Each plate of a toy's salt water cell ends in a tab that a child pushes into place and later pulls out. This part connects the tab to a wire. Datum: the plastic floor it lies on is z = 0; y runs up, the way the tab enters.

- Tab: 0.5 mm thick, 5.6 wide, leaning 15° in the plane of the floor, its tip at y = 0.5. Its underside is at z = 0.3, and its middle crosses x = 0, the line of the stud and the pocket's middle, at y = -1.5.
- Plastic pocket: 6.8 wide, from y = -2.9 upward, open at the top, at least 2.1 deep. A 1.5 mm stud stands at y = 2.1.
- A 26 AWG lead is soldered on, clear of the tab.
- Current 25 mA, at most 0.3 A. Press the tab with at least 2 N, and don't rely on the plastic for that force.
- Salty, damp air.
- Two per toy, 60,000 a year.

Plastic creeps, so the spring has to close on itself. I make a clip from one 0.3 mm strip: a flat pad under the tab, and two jaws that fold back over it and press the tab on the pad. The stud only holds it in place.

The blank is 6.4 wide with three prongs. The outer two, 1.4 wide each, fold at y = 2.6 with a 0.6 inside radius and come down at 10° to bite at y = -1.5, well over the tab. Two narrow jaws settle separately on a tab that isn't quite flat. Their ends flare by 30° to lead it in. The pad's lower edge is level with the tab's underside, and a tab that comes in slightly low would butt against it if it were square. So that edge has a bevel of 0.15 at 45° on top, which lifts a tab that is up to 0.15 low. The fold is 1.8 high and stays inside the pocket. Set to close 0.3 further when empty, the jaws should press with about 2.5 N, which is to be tested.

The middle prong has the stud's hole and runs up to y = 7, and a 1.2 mm eye at y = 5.6 takes the lead, away from the bite. Phosphor bronze is springy and solders well, and nickel plating guards it from salt. At 60,000 a year a progressive die pays.

The model, in CadQuery:

```python
"""Cell contact. A clip: its pad lies on z = 0, and two jaws fold back over it, flared to take the electrode's tab."""

import math
import cadquery as cq

LEFT, RIGHT = -1, 1
ELECTRODE_T = 0.5
CONTACT_T, CONTACT_W, CONTACT_TAIL_W, CONTACT_TOP, CONTACT_EYE_D, CONTACT_EYE_Y = 0.3, 6.4, 2.6, 7, 1.2, 5.6
CONTACT_Y0, FORK_Y, FOLD_Y, JAW_W = -2.9, 0.4, 2.6, 1.4
JAW_BEND_R, JAW_SLOPE, FLARE, FLARE_L = 0.6, 10, 30, 0.8
STUD_Y = 2.1
STUD_HOLE_D = 1.6
PAD_BEVEL = 0.15


def jaw_length():
    """Of a jaw's straight part, from its fold down to where it just reaches the electrode's tab."""
    slope = math.radians(JAW_SLOPE)
    return (JAW_BEND_R * (1 + math.cos(slope)) - (JAW_BEND_R + CONTACT_T) * (1 - math.cos(slope)) - ELECTRODE_T) / math.sin(slope)


def polar(start, distance, angle):
    """The point at a distance from start, in the direction of angle."""
    a = math.radians(angle)
    return (start[0] + distance * math.cos(a), start[1] + distance * math.sin(a))


def contact_blank(jaw_end):
    """The flat part: a pad with three prongs. The middle one is staked and takes the lead; the outer two run to jaw_end."""
    slot_w = (CONTACT_W - CONTACT_TAIL_W) / 2 - JAW_W
    slots = (
        cq.Workplane("XY")
        .pushPoints([(side * (CONTACT_TAIL_W + slot_w) / 2, FORK_Y + jaw_end) for side in (LEFT, RIGHT)])
        .slot2D(2 * jaw_end, slot_w, 90)
        .extrude(CONTACT_T)
    )
    tail = (
        cq.Workplane("XY")
        .box(CONTACT_TAIL_W, CONTACT_TOP, CONTACT_T, centered=(True, False, False))
        .edges("|Z and >Y")
        .fillet(0.5)
    )
    holes = (
        cq.Workplane("XY")
        .moveTo(0, STUD_Y).circle(STUD_HOLE_D / 2)
        .moveTo(0, CONTACT_EYE_Y).circle(CONTACT_EYE_D / 2)
        .extrude(CONTACT_T)
    )
    return (
        cq.Workplane("XY", origin=(0, CONTACT_Y0, 0))
        .box(CONTACT_W, jaw_end - CONTACT_Y0, CONTACT_T, centered=(True, False, False))
        .faces("<Y").edges(">Z").chamfer(PAD_BEVEL)  # lifts a tab that comes in low
        .cut(slots)
        .union(tail)
        .cut(holes)
    )


r, t = JAW_BEND_R, CONTACT_T

# centres of the jaw's two bends, and the angles at which their arcs end
fold = (FOLD_Y, r + t)
fold_end = 90 + JAW_SLOPE
bite = polar(polar(fold, 2 * r + t, fold_end), jaw_length(), fold_end + 90)
bite_start = fold_end + 180
bite_end = bite_start - JAW_SLOPE - FLARE
fold_mid, bite_mid = (fold_end - 90) / 2, (bite_start + bite_end) / 2

jaw = (
    cq.Workplane("YZ")
    .moveTo(FOLD_Y, 0)
    .threePointArc(polar(fold, r + t, fold_mid), polar(fold, r + t, fold_end))
    .lineTo(*polar(bite, r, bite_start))
    .threePointArc(polar(bite, r, bite_mid), polar(bite, r, bite_end))
    .lineTo(*polar(polar(bite, r, bite_end), FLARE_L, bite_end - 90))
    .lineTo(*polar(polar(bite, r + t, bite_end), FLARE_L, bite_end - 90))
    .lineTo(*polar(bite, r + t, bite_end))
    .threePointArc(polar(bite, r + t, bite_mid), polar(bite, r + t, bite_start))
    .lineTo(*polar(fold, r, fold_end))
    .threePointArc(polar(fold, r, fold_mid), (FOLD_Y, t))
    .close()
    .extrude(JAW_W / 2, both=True)
)

contact = contact_blank(FOLD_Y)
for side in (LEFT, RIGHT):
    contact = contact.union(jaw.translate((side * (CONTACT_W - JAW_W) / 2, 0, 0)))

result = contact
```
